A home robot's two drive wheels ride on sprung links. They must rise and fall together, so that the body leans sideways on their full track; this part ties the links.

From the middle of the axle line, in mm:
- Links: 30 wide, middles 158 to each side, undersides 16 below.
- Through each link come four M5 screws, 15 fore and aft and 8 to each side of its middle.
- The links turn about pins 118 ahead and 34.5 below, and let the axle drop 17.
- Under each link a bracket's floor lies 49.5 below.
- A tunnel through the battery tray is 52 long fore and aft.

Worst load: one tyre, 205 out, carries 208 N while the other just lifts. Floors may be damp from mopping. 150 are needed yearly.

With one wheel lifting, the pins push the links in opposite directions, by 208 × 205 / 316 = 135 N each. At 118 mm that twists the tie by 16 N m, so twisting sets the section.

A flat steel bar, 40 x 10 mm, takes it at 15,900 / (0.28 × 40 × 10²) = 14 MPa. It turns by about 0.3 degrees between the links, so the wheels do move as one. The tyre also bends it, by 208 × 47 = 9,800 N mm; across a pair of tapped holes that is 9,800 / (30 × 10² / 6) = 20 MPa.

The 10 mm thickness gives each M5 screw two diameters of thread. With the axle fully dropped, some 3 mm stay free above the bracket.

The bar is sawn to 346 mm, flush with the links' outer faces, drilled and tapped in a jig, and zinc plated against damp.

The part in FreeCAD (millimetres):

```python
"""Axle beam. Flat bar under both links, held by the four screws that come through each. The origin is the middle of its top face, 16 below the middle of the axle line. The wheels can so only rise and fall together, and the body leans on their whole track."""

import FreeCAD as App
import Part
from FreeCAD import Vector

LINK_Y = 158
LINK_W = 30
BEAM = (40, 2 * LINK_Y + LINK_W, 10)
CLAMP_SCREWS = (30, 16)
SIDES = (-1, 1)  # left, right


def grid(pitch):
    return [(i * pitch[0] / 2, j * pitch[1] / 2) for i in SIDES for j in SIDES]


BEAM_HOLES = [(x, side * LINK_Y + y) for side in SIDES for x, y in grid(CLAMP_SCREWS)]

beam = Part.makeBox(*BEAM, Vector(-BEAM[0] / 2, -BEAM[1] / 2, -BEAM[2]))
holes = [Part.makeCylinder(2.5, BEAM[2] + 2, Vector(x, y, -BEAM[2] - 1)) for x, y in BEAM_HOLES]  # M5
beam = beam.cut(holes)

result = beam
Part.show(result)
```
